- Sits inside the joint between the shell of an air receiver and its dished head. It lines the two up and supports the root of the weld between them.
- Datum: the plane where shell and head meet.
- Shell side: a straight bore of 493.9 diameter. The shell is rolled from sheet, and its long weld runs out to the joint.
- Head side: the same bore, straight for only 10 mm. Beyond that the wall curves inward with an inside radius of 74.
- The joint can be welded from outside only, because the closed tank's openings are too small to weld through.
- Pressure up to 11 bar, moist air. The ring's edges stay open to the air, so pressure reaches both its faces.
- Each receiver has two such joints: 3,000 rings a year.

Nobody can reach the back of this weld, so the ring has to hold the molten root and keep the two edges level.

It is a strip of S235, 1.9 thick, laser-cut and rolled. Mild steel is enough: pressure acts on both faces, so the ring carries no hoop load of its own and a costlier pressure-vessel steel would gain nothing.

The outside diameter is 493.7, which leaves 0.1 all round in both bores. A closed ring would not go in reliably: that gap is only 0.6 on the girth, and rolled shells and pressed heads of this size vary by 1 or more. So 2 is cut out of its length and its ends are left unwelded, which lets it close into bores up to 2.6 under size on the girth. Its own spring would not hold it in place: even rolled 10 larger in diameter, it closes under about 0.5 N, and it weighs 4.5 N. So before shell and head are put together, its ends must be wedged apart until it lies against the narrower of the two bores, and it must be held there with a few short tacks on the edge away from the joint. It then still centres the head. The slit is then under 3 wide in bores of the stated size, and the girth weld has to bridge it. The shell's long weld must be ground flush inside for the last 10 at each end, or its bead holds the ring off.

It is 20 wide, 10 on each side of the joint. That uses the whole straight rim of the head. About 4 mm further in, the curved wall has come in by 0.1 and would squeeze a ring that reached there away from the weld.

The model, in OpenSCAD:

```openscad
// Backing ring. Centres the head on the shell, and backs the girth weld.
// z = 0 is the ring's edge inside the shell; shell and head meet at z = 10.

$fn = 360;

TANK_R = 250;
TANK_T = 3.04;
HEAD_RIM = 10;
WELD_GAP = 0.2;  // the ring's clearance in both bores, on the diameter, before its ends are wedged apart
BACKING_T = 1.9;
SLIT = 2;  // cut out of the girth, so that the ring goes into narrow bores; its ends stay unwelded
BACKING_R = TANK_R - TANK_T - WELD_GAP / 2;
inside = 2 * (BACKING_R - BACKING_T);
outside = 2 * BACKING_R;
length = 2 * HEAD_RIM;

module ring() {
    linear_extrude(height = length)
        difference() {
            circle(d = outside);
            circle(d = inside);
            translate([0, -SLIT / 2]) square([TANK_R, SLIT]);
        }
}

ring();
```
